Most of a test machine's control gear sits on one panel in its lower cabinet, wired on the bench and then put in. Datum: the middle between four M5 rivet nuts in the frame's legs, at x = ±440 and y = ±180. The legs are 40 wide. There is room for 630 mm of height between the frame's rails, from y = -368 to y = 262.

It carries about 4.5 kg:
- a DIN rail 580 long, devices up to 124 high, three M4 screws 240 apart
- trunking 820 x 40, three M4 screws
- two servo drives, 42 x 168 over their feet, M4 screws 156 apart
- a filter, M4 at 76; an earth bar, M4 at 146
- a circuit board 140 x 90, M3 standoffs on 130 x 80

Devices must come off from the front alone, since the back is hidden once the panel is in. Dry, up to 40 °C inside. 60 a year.

The panel spans 880 mm between its screws and must not sag or drum with 4.5 kg on it, yet two hands should be able to lift it in fully wired.

It is 3 mm 5052 aluminium, 910 x 460, about a third of the weight of steel. Two 22 mm lips along top and bottom stiffen the long span. They are folded towards the devices, so the back can rest on the rivet nuts in the legs.

Laser cutting places every hole, and clinch nuts pressed in from behind give threads that need no hand at the back: 14 for M4 and four standoffs for the board. The four corner holes are 6.5, which takes up the tolerance of a welded frame.

The trunking runs across just above the middle, at y = 15. The DIN rail lies above it at 125; drives, filter, board and earth bar lie below. Most devices thus face the trunking and their leads stay short.

The model, in OpenSCAD:

```openscad
// Electrical panel; z = 0 is the face that carries the devices, and the back, at z = -3, rests on the rivet nuts.

$fn = 96;

WIDTH = 980;
PAN = 30;
HALF = WIDTH / 2;
TUBE = 40;
LEG_X = HALF - PAN - TUBE / 2;
BACK_PANEL = [2 * LEG_X + 30, 460];
BACK_PANEL_T = 3;
BACK_PANEL_LIP = 22;
BACK_PANEL_BEND = 4;  // inside radius
BACK_PANEL_BOLTS = [-180, 180];
DIN_AT = [130, 125];
DIN_HOLES = [-240, 0, 240];
TRUNK_Y = 15;
TRUNK_HOLES = [-370, 10, 370];
DRIVE_X = [160, 80];
DRIVE_Y = -120;
DRIVE_PITCH = 156;
FILTER_AT = [260, -110];
FILTER_PITCH = 76;
BOARD_AT = [-200, -110];
BOARD_PITCH = [130, 80];
EARTH_AT = [340, -175];
EARTH_PITCH = 146;
FREE_M5 = 5.5;
CLINCH_M3 = 4.2;
CLINCH_M4 = 5.4;
eps = 0.01;

function both(size) = [-size / 2, size / 2];

function grid(pitch, at) = [for (x = both(pitch[0]), y = both(pitch[1])) at + [x, y]];

DIN_RAIL_HOLES = [for (x = DIN_HOLES) DIN_AT + [x, 0]];
TRUNK_PANEL_HOLES = [for (x = TRUNK_HOLES) [x, TRUNK_Y]];
DRIVE_HOLES = [for (x = DRIVE_X, y = both(DRIVE_PITCH)) [x, DRIVE_Y + y]];
FILTER_HOLES = [for (x = both(FILTER_PITCH)) FILTER_AT + [x, 0]];
EARTH_HOLES = [for (x = both(EARTH_PITCH)) EARTH_AT + [x, 0]];
BACK_PANEL_HOLES = [for (x = [-LEG_X, LEG_X], y = BACK_PANEL_BOLTS) [x, y]];
DEVICE_HOLES = concat(DIN_RAIL_HOLES, TRUNK_PANEL_HOLES, DRIVE_HOLES, FILTER_HOLES, EARTH_HOLES);
BOARD_HOLES = grid(BOARD_PITCH, BOARD_AT);

// A rectangle from bottom to top, with its two lower corners rounded.
module trough(width, bottom, top, r) {
    hull() {
        for (x = [-1, 1] * (width / 2 - r))
            translate([x, bottom + r]) circle(r);
        translate([-width / 2, top - 1]) square([width, 1]);
    }
}

// The section of the sheet, with a lip folded up along each long edge.
module folded(height, lip, t, r) {
    difference() {
        trough(height, -t, lip, r + t);
        trough(height - 2 * t, 0, lip + eps, r);
    }
}

// Holes down through the sheet from z = 0.
module holes(points, d, depth) {
    for (p = points)
        translate([p[0], p[1], -depth - eps])
            cylinder(d = d, h = depth + 2 * eps);
}

difference() {
    rotate([90, 0, 90])
        linear_extrude(height = BACK_PANEL[0], center = true)
            folded(BACK_PANEL[1], BACK_PANEL_LIP, BACK_PANEL_T, BACK_PANEL_BEND);
    holes(BACK_PANEL_HOLES, FREE_M5 + 1, BACK_PANEL_T);
    holes(DEVICE_HOLES, CLINCH_M4, BACK_PANEL_T);
    holes(BOARD_HOLES, CLINCH_M3, BACK_PANEL_T);
}
```
